- Joins propeller, bell and bearings in a drone motor that turns at up to 40,000 rpm.
- Datum: lower face of the lower bearing, z up.
- Bearings, bore 1 mm, inner ring 1.6 outside: z 0 to 1 and 4.4 to 5.4. The shaft is slid in from below.
- An E-clip, DIN 6799 size 0.8, 0.2 thick, retains it above the upper bearing, with 0.2 of float.
- Bell cap: aluminium, bore 2.0, z -1.7 to -0.2, pressed on for good.
- Nylon propeller: bore 1.435 ±0.035, z -3.8 to -1.7, pushed on and replaceable.
- Loads: 3 mN·m; 0.3 N of upward thrust; 4 N on a blade tip at 20 mm radius in a crash.
- 200,000 a year, used indoors.

The crash load governs: 4 N x 20 mm = 80 N·mm, and the bearings allow only a 1 mm journal. On 0.995 mm that is 830 MPa. Soft stainless steel would bend, so I use 420, hardened and then ground.

At 200,000 a year the steps are cold-headed from wire, which wastes little. The journal at 0.995 mm slides through the bearings. Below it a 1.5 mm shoulder meets the lower bearing's inner ring and carries the thrust, staying inside the ring's 1.6 mm. The collar for the cap is 2.035 mm, 0.035 tight, with a straight knurl against turning and a tapered lower end that leads it into the bore.

The propeller's seat is plain and ground at 1.5 mm, so propellers can be changed without tearing their bores, and its end is chamfered. The clip's groove is 0.8 mm in diameter and 0.4 wide. The clip bears on its upper flank only, so the extra width does no harm.

The part in FreeCAD (millimetres):

```python
"""Motor shaft. The brief's datum, the lower face of the lower bearing, lies at z = -7 here; z points up in both."""

import FreeCAD as App
import Part
from FreeCAD import Vector

HUB_PLATE = 1.6
CUP_END = -10.8
BASE_TOP = -HUB_PLATE
TUBE_END = -7
BEARING_BORE = 1
CAP_END = -8.7
CAP_BOSS_TOP = -7.2
CAP_BORE = 2
SHAFT_D, SHAFT_TOP, SHAFT_PRESS, LEAD_IN = 1.5, -0.6, 0.035, 0.1
JOURNAL, END_FLOAT = BEARING_BORE - 0.005, 0.2  # 1 g6, which slides through the bearings
CLIP_T = 0.2
CLIP_GROOVE = 0.8
CLIP_Z = BASE_TOP + END_FLOAT
CLIP_GROOVE_W = 0.4  # the narrowest grooving blade; the clip bears on the outer flank only


def shaft_profile(stock=0, groove=True):
    """Radius and height from the propeller's end up: its plain seat, the knurled collar in the cap, the bearing's shoulder, the journal and the clip's groove."""
    seat, collar, journal, lead = SHAFT_D / 2 + stock, (CAP_BORE + SHAFT_PRESS) / 2 + stock, JOURNAL / 2 + stock, LEAD_IN
    low, high = CLIP_Z + CLIP_T - CLIP_GROOVE_W, CLIP_Z + CLIP_T
    neck = [(journal, low), (CLIP_GROOVE / 2, low), (CLIP_GROOVE / 2, high), (journal, high)] if groove else []
    return [(0, CUP_END), (SHAFT_D / 2 - 2 * lead, CUP_END), (seat, CUP_END + 2 * lead + stock), (seat, CAP_END), (collar - lead, CAP_END), (collar, CAP_END + 3 * lead),
            (collar, CAP_BOSS_TOP), (SHAFT_D / 2, CAP_BOSS_TOP), (SHAFT_D / 2, TUBE_END), (journal, TUBE_END), *neck,
            (journal, SHAFT_TOP - lead - stock), (JOURNAL / 2 - lead, SHAFT_TOP), (0, SHAFT_TOP)]


points = [Vector(r, 0, z) for r, z in shaft_profile()]
profile = Part.Face(Part.makePolygon(points + points[:1]))
shaft = profile.revolve(Vector(0, 0, 0), Vector(0, 0, 1), 360)

result = shaft
Part.show(result)
```
